When a crane-hung lifter is parked, it stands on four legs that are pulled down by hand. This part guides one leg and holds it at either height.

- The leg is a 50 mm square painted tube with 10.5 mm cross holes.
- A 10 mm pin with a 60 mm grip passes through guide and leg, at mid-height of the guide and parallel to the arm.
- One side is joined for good to a 60 mm square, 60 mm long steel sleeve on the lifter's arm. The axes of leg and arm are 60 mm apart.
- The lifter weighs 240 kg. On an uneven floor two legs may carry it all, 1.2 kN each.
- The leg must move freely by hand despite paint and weld distortion.

Quantity: 400 a year.

Pin grip and axis spacing both ask for 60 mm outside, and the leg for a bore somewhat over 50. A 60 x 60 x 4 tube has a 52 mm bore, so the leg has 1 mm on each side for paint and distortion. S235 welds easily to the neighbouring sleeve.

The length is 60 mm, the same as that sleeve, so the two are welded along their full height. The price of the loose fit is that the leg can lean about 2 mm in 60, or 2°. For parking that is acceptable.

One 10.5 mm hole goes through both walls at mid-length. With 1.2 kN on the pin, each wall bears 600 N on 10 x 4 mm, or 15 MPa. The tube is sawn and drilled in a jig, so that both holes line up. Welded tube has a seam bead inside, often 1 mm high or more, which would take up much of the leg's play. It must be ground flush along the whole 60 mm before the sleeve is welded on.

CAD program (OpenSCAD, mm):

```openscad
// Leg sleeve, drawn lying: the leg runs along X and the pin along Y; a Z side is welded to the arm's sleeve.

$fn = 96;
eps = 0.01;

SLEEVE = [60, 60, 4, 6];  // width, height, wall, corner radius
SLEEVE_L = 60;
PIN_HOLE = 10.5;

w = SLEEVE[0];
h = SLEEVE[1];
wall = SLEEVE[2];
r = SLEEVE[3];
length = SLEEVE_L;

module rectangle_rounded(w, h, r) {
    offset(r = r)
        square([w - 2 * r, h - 2 * r], center = true);
}

module section() {
    difference() {
        rectangle_rounded(w, h, r);
        rectangle_rounded(w - 2 * wall, h - 2 * wall, r - wall);
    }
}

difference() {
    rotate([90, 0, 90])
        linear_extrude(height = length, center = true)
            section();

    // pin hole, through both Y sides
    rotate([90, 0, 0])
        cylinder(h = w + 2 * eps, d = PIN_HOLE, center = true);
}
```
